Please design the level that carries the turning servo in the base of a desktop robot hand. Datum is the turning axis, with y to the rear.

The servo hangs underneath with its shaft on the axis. Its body is 20 mm wide and runs from y = 10.1 to y = -30.3. Its ears take M3 screws at x = ±5, y = 14.65 and -34.85. It stalls at 1 N m, and turns the hand by a single pin on its horn, 20 mm off the axis, which swings 135° each way from the front.

Four M4 pillars below and four above meet this level on a 94.1 mm circle, at 45° to the axes. They carry the hand, which gets pushed with 10 N about 190 mm higher up.

Five flat leads come along the underside from the rear, must be held there near y = 44, and rise just behind the servo. Their plugs measure 10 x 5.5 mm. One more lead, with a 12.5 x 5.5 mm plug, comes down at the front left. Indoor use, 400 a year.

Everything here is openings in one flat level, so I laser-cut it from 5 mm cast acrylic. The outline is an octagon 112 mm across flats, which leaves material outside all four pillars. Each pillar stands directly over the one below, so the 10 N push passes from pillar to pillar and hardly bends the sheet.

The servo's window is 20.5 x 40.9 mm, 0.25 mm clear all round. At stall the ears pull sideways with 1 N m / 49.5 mm = 20 N at each end. The single pin also pushes the whole servo sideways with 1 N m / 20 mm = 50 N, of which the rear end, nearer the shaft, takes up to 50 x 34.85 / 49.5 = 35 N. So no end sees more than 55 N, shared by two screws in 3.6 mm holes. That is 28 N a screw, or under 2 N/mm² on the edge of a hole, which acrylic bears easily.

Two slots of 14 x 10 mm let the leads through with their plugs already on. The rear one is centred at y = 24.5, which keeps 3 mm of sheet between it and the servo's rear screw holes. The horn's pin passes above the sheet at nearly the same radius, but stops 45° short of the rear, 20 x sin 45° = 14 mm to the side of the leads' middle, so it never meets them. The other is at x = -19, y = -36. Two 3.6 mm holes at y = 44 take a cable tie round the bundle, so that its twisting can't pull on the plugs.

The model, in CadQuery:

```python
"""Servo tier."""

import math
import cadquery as cq

HEAVY = 5
CLEAR = {2: 2.4, 2.5: 2.9, 3: 3.6, 4: 4.3}
TIER_FLATS = 112
BEARING_D = 90
TIER_SCREW_R = BEARING_D / 2 + 2.05  # higher up, M4 screws on the same circle centre a 90 mm bearing
BUS_SLOT_Y, BUS_SLOT = 24.5, (14, 10)  # behind the servo, for the five flat leads
RANGER_LEAD_SLOT = (-19, -36)
TIER_TIE_Y = 44
TIE_HALF = 2.5
TIE_BAND = (1, 2.5)
SERVO_W = 20
EARED_NOSE = 10.1
EARED_TAIL = 30.3
EAR_HOLES = [(x, y) for x in (14.65, -34.85) for y in (-5, 5)]  # standard servo: 49.5 x 10
TIE_HOLE_X = TIE_HALF + math.sqrt(CLEAR[3] ** 2 - TIE_BAND[1] ** 2) / 2


def tier_blank():
    return (
        cq.Workplane("XY")
        .polygon(8, TIER_FLATS / math.cos(math.radians(22.5)))
        .extrude(HEAVY)
        .rotate((0, 0, 0), (0, 0, 1), 22.5)
        .edges("|Z")
        .fillet(1)
        .faces(">Z")
        .workplane(origin=(0, 0, 0))
        .polarArray(TIER_SCREW_R, 45, 360, 4)
        .hole(CLEAR[4])
    )


servo_opening = (
    cq.Workplane("XY")
    .center(0, (EARED_NOSE - EARED_TAIL) / 2)
    .rect(SERVO_W + 0.5, EARED_NOSE + EARED_TAIL + 0.5)
    .extrude(HEAVY)
    .edges("|Z")
    .fillet(1)
)

lead_slots = (
    cq.Workplane("XY")
    .pushPoints([RANGER_LEAD_SLOT, (0, BUS_SLOT_Y)])
    .rect(*BUS_SLOT)
    .extrude(HEAVY)
    .edges("|Z")
    .fillet(3)
)

tier = (
    tier_blank()
    .cut(servo_opening)
    .faces(">Z")
    .workplane(origin=(0, 0, 0))
    .pushPoints([(y, x) for x, y in EAR_HOLES] + [(-TIE_HOLE_X, TIER_TIE_Y), (TIE_HOLE_X, TIER_TIE_Y)])
    .hole(CLEAR[3])
    .cut(lead_slots)
)

result = tier
```
